We need a right-handed propeller for an electric underwater thruster. It has to push well in both directions, since the vehicle also brakes and hovers with it.

- Thrust: 12.5 N at 1.3 m/s ahead.
- Drive: 0.5 Nm at 2,700 rpm, 0.85 Nm peak.
- It runs in a ring of 97 mm bore, or in a 100 mm tunnel.
- Shaft 8 mm. A cross pin, 2.5 mm thick and 16 mm long, has its centre 2.6 mm behind the washer that the hub sits on.
- A nut clamps the hub 13.3 mm behind that washer.
- The pod in front ends at 24 mm across.
- Sea water and sand; a user should be able to change it on deck.

Ten a year.

Twisted blades at ten a year mean printing, not a mould, so it is sintered in PA12, which is tough and doesn't corrode.

At 94 mm across it keeps 1.5 mm to the ring. The pitch is 70 mm, so at 2,700 rpm it would screw forward at 45 x 0.07 = 3.2 m/s, well above the 1.3 m/s needed. Three blades have plain elliptical sections, with both edges alike, and so work the same in reverse. They are widest, 36 mm, at 38 mm radius, and thin from about 3.4 mm at the hub to 1.6 mm at the tip.

The 23 mm hub continues the pod's tail. A slot in its front face, 2.6 mm wide and 17 mm long, drops over the cross pin. It is 4.35 mm deep, 0.5 mm more than the pin needs, so the nut clamps the hub on its washer and not on the pin. Sintering holds only about 0.2 mm, and the pin has just 0.1 mm of play, so a slot straight from the printer may be too tight. Before use it is milled or filed to 2.6 mm, and an 8.2 mm drill is run through the bore.

At peak torque the pin presses on each side of the hub with 0.85 / (2 x 0.00605) = 70 N, over 3.9 mm of its length. Being round, it touches the slot's flat wall only along a line, at up to about 95 MPa. The nylon yields at about 45 MPa, so it gives by a few hundredths of a millimetre, until a strip 0.4 mm wide carries the pin. That little extra play does no harm, but reversing can wear the slot further, so look at it whenever the propeller is off.

The part in build123d (millimetres):

```python
"""Right propeller."""

from collections import namedtuple
from math import atan2, degrees, hypot, pi
from build123d import *

NUT_T = 214
SHAFT_R = 4
BUSH_T = (167.5, 198)
PIN_T = 203.3
THRUST_T = 1.5
SHOULDER_T = BUSH_T[1] + 1.2                               # the nut clamps hub and thrust washer on it, and leaves 0.4 of end play
HUB_T = SHOULDER_T + THRUST_T
PROP_R, PROP_PITCH, BLADES, HUB_R = 47, 70, 3, 11.5
BLADE = ((9, 15, 3.6), (18, 23, 3), (28, 32, 2.4), (38, 36, 2), (44, 31, 1.7), (49, 19, 1.5))  # radius, chord, thickness


def backward(path):
    """A path run the other way. A point's third number is the radius of the arc that ends there, clockwise if positive."""
    turned_round = path[::-1]
    return [turned_round[0][:2], *((*b[:2], -a[2]) if len(a) > 2 else b[:2] for a, b in zip(turned_round, turned_round[1:]))]


def outline(path, plane=Plane.XY):
    """The face inside a closed path."""
    with BuildSketch(plane) as sketch:
        with BuildLine():
            for a, b in zip(path, path[1:] + path[:1]):
                if hypot(a[0] - b[0], a[1] - b[1]) > 1e-6:
                    RadiusArc(a[:2], b[:2], b[2]) if len(b) > 2 else Line(a[:2], b[:2])
        make_face()
    return sketch.sketch


Profile = namedtuple("Profile", "outside inside grooves", defaults=((), ()))  # (x, r) paths toward +x; grooves (x, width, root radius)


def lathe(profile):
    """Revolves a turned piece about X and sinks its grooves."""
    inside = profile.inside or [(profile.outside[0][0], 0), (profile.outside[-1][0], 0)]
    revolve(outline([*profile.outside, *backward(inside)]), Axis.X)
    for x, width, root in profile.grooves:
        revolve(outline([(x, root), (x, root + 6), (x + width, root + 6), (x + width, root)]), Axis.X, mode=Mode.SUBTRACT)


DRIVE_PIN = (2.5, 16)
HUB_L = NUT_T - HUB_T
hand = 1

with BuildPart() as blade:
    for r, chord, thick in BLADE:
        with BuildSketch(Plane.XY.offset(r)):
            with Locations((HUB_L / 2, 0)):
                Ellipse(chord / 2, thick / 2, rotation=hand * (degrees(atan2(PROP_PITCH, 2 * pi * r)) - 90))
    loft()
    Cylinder(PROP_R, 3 * HUB_L, rotation=(0, 90, 0), mode=Mode.INTERSECT)
with BuildPart() as prop:
    lathe(Profile([(0, HUB_R), (HUB_L - 3, HUB_R), (HUB_L, HUB_R - 2)], [(0, SHAFT_R + 0.1), (HUB_L, SHAFT_R + 0.1)]))
    with Locations(*(Rot(360 * k / BLADES, 0, 0) for k in range(BLADES))):
        add(blade.part)
    Box(2 * (PIN_T - HUB_T) + DRIVE_PIN[0] + 1, DRIVE_PIN[0] + 0.1, DRIVE_PIN[1] + 1, mode=Mode.SUBTRACT)  # the drive pin stays clear of its slot's floor

result = prop.part
```
